- The visible column between torso and head of a humanoid robot. The head does not turn.
- Heights are from the torso's top plate, on the neck's axis.
- The torso cover has a Ø86 opening whose rim is at 28, and falls to 11 in front. The head's Ø85 opening comes down over the column; inside, it ends at 78.
- A flat mast inside carries the head. Its foot is 56 × 10, centred 8 behind the axis, and stands at height 4. Two M5 screws, 40 apart, come up through the plate into it.
- Camera, speaker and ear cables rise through a Ø16 hole in the plate, centred 8 ahead of the axis.
- The mast carries the head's weight, about 1.2 kg.
- Indoor use, 100 robots a year.

The mast does the carrying, so the neck is a clean tube that is clamped under it. That saves any screws of its own.

Outside it is Ø84, which leaves 1 mm all round in the torso's opening and 0.5 in the head's. It is 74 tall, so its rim hides inside the head, 4 under the end of the opening. The wall is 3 thick, and the Ø78 inside has ample room for the mast.

At the foot a floor 4 thick fills the space between plate and mast. It has two Ø5.5 holes for the mast's screws and a Ø32 opening for the cables. The screws squeeze the floor flat, so it sees almost no bending.

With so little load, 6061 is enough. It is turned from Ø90 round bar, since the floor reaches in to Ø32, then drilled, and anodised silver, since it stays in view.

The part in FreeCAD (millimetres):

```python
"""Neck. z is its axis and +y looks to the back; the top of the torso's plate lies at z = 294."""

import math
import FreeCAD as App
import Part
from FreeCAD import Vector

SHOULDER_Y = 16
NECK_D = 84
LEAD = 0.4  # lead-in chamfers
CLEARANCE = {2: 2.4, 2.2: 2.6, 2.5: 2.9, 2.9: 3.3, 3: 3.4, 4: 4.5, 5: 5.5, 6: 6.6, 8: 9}
SIDE = 6
FRAME_TOP = 288
NECK_FLOOR = 4
NECK_TOP = 368


def turned(profile):
    """The solid of revolution through corners (radius, height)."""
    points = [Vector(r, 0, z) for r, z in profile]
    face = Part.Face(Part.makePolygon(points + points[:1]))
    return face.revolve(Vector(0, 0, 0), Vector(0, 0, 1), 360)


def eased(profile, *corners, by=LEAD):
    """A turning profile with the corners of these numbers chamfered."""
    out = []
    for k, p in enumerate(profile):
        near = (profile[k - 1], profile[(k + 1) % len(profile)])
        out += [tuple(round(a + (b - a) * by / math.dist(p, q), 4) for a, b in zip(p, q)) for q in near] if k in corners else [p]
    return out


def through(places, m, depth):
    """Clearance holes under screw heads."""
    return [Part.makeCylinder(CLEARANCE[m] / 2, depth, place) for place in places]


def mast_screws():
    return [Vector(x, SHOULDER_Y + 8, FRAME_TOP) for x in (-20, 20)]


def neck_profile():
    foot, r = FRAME_TOP + SIDE, NECK_D / 2
    return eased([(16, foot), (r, foot), (r, NECK_TOP), (r - 3, NECK_TOP), (r - 3, foot + NECK_FLOOR), (16, foot + NECK_FLOOR)], 1, 2, 3)


part = turned(neck_profile())
part = part.cut(through([p - Vector(0, SHOULDER_Y, 0) for p in mast_screws()], 5, SIDE + NECK_FLOOR))

result = part
Part.show(result)
```
